One of two pistons at the ends of a yoke in a rodless air cylinder. Air pushes it onto the yoke, and it must also press a soft sealing band back up into the barrel's slot as it passes.

Datum: the yoke's end face, x outward on the bore axis, in mm.
- Bore 50 H9; the cap's stop face meets the piston at x 38.
- Yoke: socket 35 wide, 19 deep; 6 mm cross pin at x -9; end face 48 across, with slots 20 and 22 wide at top and bottom.
- The band lies 1.2 below the bore's line at x 0 and reaches it at about x 10.
- Bought rings: guide ring 15 × 1.5, 49.7 across; U-cup 50 × 40 × 7; cushion seal 16 × 24 × 7.
- A cushion tube, 16 wide, enters 28 deep at the stop.
- Full thrust must be there when starting from the stop.
- About 1,800 N from trapped air when braking; little grease; -20 to +80 °C.
- 2,000 a year.

Acetal can touch bore and band without scoring them, and turning from bar keeps all the ring grooves true to each other.

The stub is 34.92 mm across, so it centres in the socket with 0.08 mm of play. The shoulder behind it pushes on the yoke: 1,800 N on about 457 mm² is 3.9 MPa. The pin only keeps the piston in, so its hole is 0.2 mm loose.

A cone from 46 to 48.8 mm over the first 5 mm lifts a sagging band to 0.6 mm below the bore's line. The guide ring follows and brings it to 0.15 mm, then the U-cup presses it home. Each groove is 0.4 mm longer than its ring.

The cushion seal sits inside the nose, behind a ledge 2 mm high. The well is 20 mm wide and 30 mm deep, which leaves 2 mm beyond the tube.

The nose, 32 mm across, stops on the cap. A slot across it, 12 × 1.5 mm, lets air reach the whole face when starting.

The part in FreeCAD (millimetres):

```python
"""Piston. Its stub is centred in the yoke and kept in by a cross pin; its shoulder pushes on the yoke's end."""

import FreeCAD as App
import Part
from FreeCAD import Vector
from math import radians, tan

BORE, STROKE = 50, 250
BARREL_L = 520
LEAD_IN = 1
SPIGOT_L = 12
YOKE_L = 170
SOCKET_D, SOCKET_L = 35, 19  # bored in the yoke's ends, to centre the pistons
PISTON_L = (BARREL_L - STROKE - YOKE_L) / 2 - SPIGOT_L
PISTON_D, STUB_D, STUB_L = 48.8, SOCKET_D - 0.08, SOCKET_L - 1
HEEL_D, HEEL_L = 46, 5  # the cone that starts the inner band back into the slot
NOSE_D, NOSE_H, VENT_W = 32, 1.5, 12
PIN_X = -9
PIN_D = 6
RING_X, RING_W, RING_D, RING_T = 7, 15, BORE - 0.3, 1.5  # guide ring 15 x 1.5; the piston grows 0.25 up to 80 C
CUP_X, CUP_W, CUP_D = 25.5, 7, 40  # U-cup 50 x 40 x 7
CUSHION_X, CUSHION_W, CUSHION_D = 27.5, 7, 24  # cushion seal 16 x 24 x 7
GROOVE_PLAY, WELL_D, WELL_L = 0.4, 20, 30
POINT = tan(radians(20)) / 2  # height of a drill's point, by its diameter


def groove(x, width, r_from, r_to):
    """The four corners of a seal's groove, towards +x."""
    end = x + width + GROOVE_PLAY
    return [(x, r_from), (x, r_to), (end, r_to), (end, r_from)]


face_x = PISTON_L - NOSE_H
well_x = PISTON_L - WELL_L

half = [
    # stub
    (-STUB_L, 0),
    (-STUB_L, STUB_D / 2 - LEAD_IN),
    (-STUB_L + LEAD_IN, STUB_D / 2),
    (0, STUB_D / 2),
    # heel and barrel side
    (0, HEEL_D / 2),
    (HEEL_L, PISTON_D / 2),
    *groove(RING_X, RING_W, PISTON_D / 2, RING_D / 2 - RING_T),
    *groove(CUP_X, CUP_W, PISTON_D / 2, CUP_D / 2),
    (face_x - LEAD_IN, PISTON_D / 2),
    (face_x, PISTON_D / 2 - LEAD_IN),
    # nose
    (face_x, NOSE_D / 2),
    (PISTON_L, NOSE_D / 2),
    # well, with the cushion seal's groove
    (PISTON_L, WELL_D / 2),
    *reversed(groove(CUSHION_X, CUSHION_W, WELL_D / 2, CUSHION_D / 2)),
    (well_x, WELL_D / 2),
    (well_x - WELL_D * POINT, 0),
]
points = [Vector(x, r, 0) for x, r in half]
profile = Part.Face(Part.makePolygon(points + points[:1]))
piston = profile.revolve(Vector(0, 0, 0), Vector(1, 0, 0), 360)

# lets air onto the whole face while the nose lies on the cap
vent = Part.makeBox(2 * NOSE_H, BORE, VENT_W, Vector(face_x, -BORE / 2, -VENT_W / 2))
pin_hole = Part.makeCylinder(PIN_D / 2 + 0.1, BORE, Vector(PIN_X, -BORE / 2, 0), Vector(0, 1, 0))

result = piston.cut(vent).cut(pin_hole).removeSplitter()
Part.show(result)
```
